One piston opens and shuts both fingers of an underwater gripper, and this part links them. Take the spindle's end face as datum, jaw shut. The piston's seat lies 37.4 mm behind it, with an M16×1.5 thread reaching 24 mm further back and a 13.5 × 1.5 mm O-ring at the seat. Seals suit a 22 mm rod. Ahead, two sliding shoes, 24 mm high, are centred 34.1 mm from the datum and 21.9 mm either side of the axis. They move in to 20 mm and out again over the 21.9 mm stroke, and reach 11 mm inward of their centres, where their corners are rounded to 3.5 mm. Cheeks 41 mm apart enclose them, and a plate fills the first 10 mm. Pull is 32.8 kN and push 40.6 kN, in sea water. Yearly need: 12.

The shoes must slide sideways while the rod moves straight, so the rod ends in a yoke with an open slot on each side. Rod and yoke are one piece of 17-4PH, which avoids a second threaded joint in the main load path.

The blank is turned with a 21.95 mm shank and a 63 mm head, then milled flat to 24 mm so that it fits between the cheeks. The slots are 24.1 mm high and leave a core 17 mm wide, which clears the shoes by 0.5 mm at their innermost point. Pull stresses this core at about 80 MPa.

The flanges bend more. If the jaw is blocked while opening, each shoe loads the 11.5 mm rear flange with 20.3 kN at 13.4 mm from the core, or about 520 MPa against 725 MPa yield. The front flange is 14 mm thick. Slot corners have a 3.5 mm radius.

The part in build123d (millimetres):

```python
"""Jaw rod."""

from collections import namedtuple
from math import cos, radians, sin
from build123d import *

RUN = 0.05
Ram = namedtuple("Ram", "name size bore rod thread tail floor nose gland flange piston length thick wide")
BIG = Ram("Large", "Large", 56, 28, 62, -59, -48, 165, 32, 6, 25, 219, 72, 72)  # stroke 156
SMALL = Ram("Small", "Small", 45, 22, 52, 0, 12.5, 155, 33.5, 5, 25, 150, 60, 72)  # stroke 84
ROD_LEAD = (0.5, 2)
PISTON_THREAD = 16
JAW_GLAND_L = 14
JAW_ROD = SMALL.rod
JAW_PIVOT = (52, 45)
JAW_CRANK = 32
JAW_OPEN = 40
NECK_R = 3.5
JAW_CRANK_T = 24
YOKE_D = 63
YOKE_CORE = 17
YOKE_FLANGES = (11.5, 14)
SHOE_H = 24
Y = Vector(0, 1, 0)
Z = Vector(0, 0, 1)


def polar(r, angle, centre=(0, 0)):
    return centre[0] + r * cos(radians(angle)), centre[1] + r * sin(radians(angle))


def way(place, direction=Z):
    return (place * Pos(direction)).position - place.position


def outline(*corners):
    """A polygon; a third number rounds that corner."""
    with BuildSketch() as sketch:
        Polygon(*[c[:2] for c in corners], align=None)
        for corner in corners:
            if corner[2:] and corner[2]:
                fillet(sketch.vertices().sort_by_distance(corner[:2])[0], corner[2])
    return sketch.sketch


def pad(w, h, r=0, at=(0, 0)):
    return outline(*[(at[0] + i * w / 2, at[1] + j * h / 2, r) for i, j in ((-1, -1), (1, -1), (1, 1), (-1, 1))])


def across(sketch, y0, y1, mode=Mode.ADD, pair=False, middle=0):
    """Extrudes a sketch in x and z from y0 to y1, and on the other side of the middle too for a pair."""
    for a, b in [(y0, y1), (-y1, -y0)][:1 + pair]:
        extrude(Plane.XZ.offset(-a - middle) * sketch, b - a, dir=Y, mode=mode)


def turned(profile, mode=Mode.ADD, at=Location()):
    """Revolves corners (r, z) about z; a third number is the radius of an arc that ends there."""
    with BuildSketch() as sketch:
        with BuildLine():
            for a, b in zip(profile[-1:] + profile[:-1], profile):
                RadiusArc(a[:2], b[:2], b[2]) if b[2:] else Line(a[:2], b[:2])
        make_face()
    revolve(at * (Plane.XZ * sketch.sketch), Axis(at.position, way(at)), mode=mode)


def rod_root(r, shoulder):
    return [(r - ROD_LEAD[0], shoulder), (r, shoulder + ROD_LEAD[1])]


def threaded_end(d, tip, shoulder):
    """From the axis at the tip, along a thread and its relief, to the shoulder."""
    s = 1 if shoulder > tip else -1
    return [(0, tip), (d / 2 - 1, tip), (d / 2, tip + s), (d / 2, shoulder - 3 * s), (d / 2 - 1.1, shoulder - 3 * s), (d / 2 - 1.1, shoulder)]


KNOB = polar(JAW_CRANK, 180 + JAW_OPEN / 2)  # from the outer pivot, jaw shut
YOKE_Z = JAW_PIVOT[1] + KNOB[1]
JAW_STROKE = -2 * KNOB[1]
JAW_PISTON_Z = -JAW_GLAND_L - JAW_STROKE - BIG.piston - 1.5


def jaw_rod_blank():
    r, end, low, high = (JAW_ROD - RUN) / 2, JAW_PISTON_Z + BIG.piston, YOKE_Z - SHOE_H / 2 - YOKE_FLANGES[0], YOKE_Z + SHOE_H / 2 + YOKE_FLANGES[1]
    with BuildPart() as rod:
        turned([*threaded_end(PISTON_THREAD, JAW_PISTON_Z + 1, end), *rod_root(r, end), (r, low), (YOKE_D / 2, low), (YOKE_D / 2, high), (0, high)])
    return rod.part


with BuildPart() as rod:
    add(jaw_rod_blank())
    across(pad(YOKE_D + 2, 100, 0, (0, 50)), JAW_CRANK_T / 2, YOKE_D, Mode.SUBTRACT, pair=True)
    for s in (-1, 1):
        across(pad(YOKE_D, SHOE_H + 2 * RUN, NECK_R, (s * (YOKE_CORE + YOKE_D) / 2, YOKE_Z)), -YOKE_D, YOKE_D, Mode.SUBTRACT)

result = rod.part
```
